Please design the top board of a tall bathroom cabinet. Take the cabinet's centre as datum.

It lies on two side panels with upright grain and on four corner posts, which together cover 440 mm in width and 350 mm in depth. From the sides, bolts with a 5 mm thread, 11 mm long, come up at 167.5 mm left and right, 80 mm ahead of and behind centre. Dowels of 6 mm stand at 48 mm on the same lines, to enter by 9 mm.

Two wall brackets lie on it at the rear. A 4.2 mm screw goes down through each into a rail below, 80 mm left and right of centre and 164.5 mm behind it. Someone may pull the middle of the front edge forward with 200 N, and these screws must hold it. The air is damp, and hands and towels brush the edges. The cabinet may be 500 mm wide at most. Yearly need: 2,000.

The board is 450 x 360 mm, which overhangs the posts by 5 mm all round and hides small errors in their position.

It is edge-glued pine with the grain along the 450 mm. Its depth then grows and shrinks with the depth of the sides, and its width stays put over their bolts. At 15 mm thick, the 12 mm bolt pilots stop 3 mm short of the upper face.

The 200 N splits into 100 N per bracket screw. Each bears on 4.2 x 15 mm of wood, 1.6 MPa. Behind each hole there is 13 mm of wood to the rear edge, so the shear there is 100 / (2 x 13 x 15) = 0.26 MPa, which is low for pine. The screw holes are 4.5 mm and go right through, so that the screws clamp the board to the rail.

Both outlines are rounded by 2 mm, which is kinder to hands and lets the lacquer cover the edge. The four upright edges at the corners are rounded by 2 mm as well: with the outlines alone they would stay sharp over 11 mm each, where hands and towels brush them too.

CAD program (CadQuery, mm):

```python
"""Top, drawn upside down about the cabinet's centre: its underside is z = 0, +Z points down and +Y to the front."""

import cadquery as cq

WIDTH = 450
DEPTH = 360
T = 15
EASE = 2
OPENING = 320
SIDE_W = 314
HALF, FRONT_Y = OPENING / 2, -SIDE_W / 2
BRACKET_XS = (-80, 80)
BRACKET_Y = T / 2 - FRONT_Y
WALL_HOLE = 4.5
AXIS = T / 2  # from a side panel's inner face to the middle of its thickness
BOLT_PILOT = 3.5
DOWEL_D = 6
SEAT = 9
PANEL_CAM, PANEL_DOWEL = 80, 48  # bolts and dowels, from the middle
BLIND = T - 3  # depth of pilot holes

# Rounds the outline of the bored face and of the far face, and the four upright edges at the corners.
top = (
    cq.Workplane("XY")
    .box(WIDTH, DEPTH, T, centered=(True, True, False))
    .translate((0, 0, -T))
    .edges()
    .fillet(EASE)
)

# The other half of a joint: pilots for the bolts and seats for the dowels.
top = (
    top.faces(">Z")
    .workplane(origin=(0, 0, 0))
    .rarray(2 * (HALF + AXIS), 2 * PANEL_CAM, 2, 2)
    .hole(BOLT_PILOT, BLIND)
    .faces(">Z")
    .workplane(origin=(0, 0, 0))
    .rarray(2 * (HALF + AXIS), 2 * PANEL_DOWEL, 2, 2)
    .hole(DOWEL_D, SEAT)
)

top = (
    top.faces(">Z")
    .workplane(origin=(0, 0, 0))
    .pushPoints([(x, -BRACKET_Y) for x in BRACKET_XS])
    .hole(WALL_HOLE)
)

result = top
```
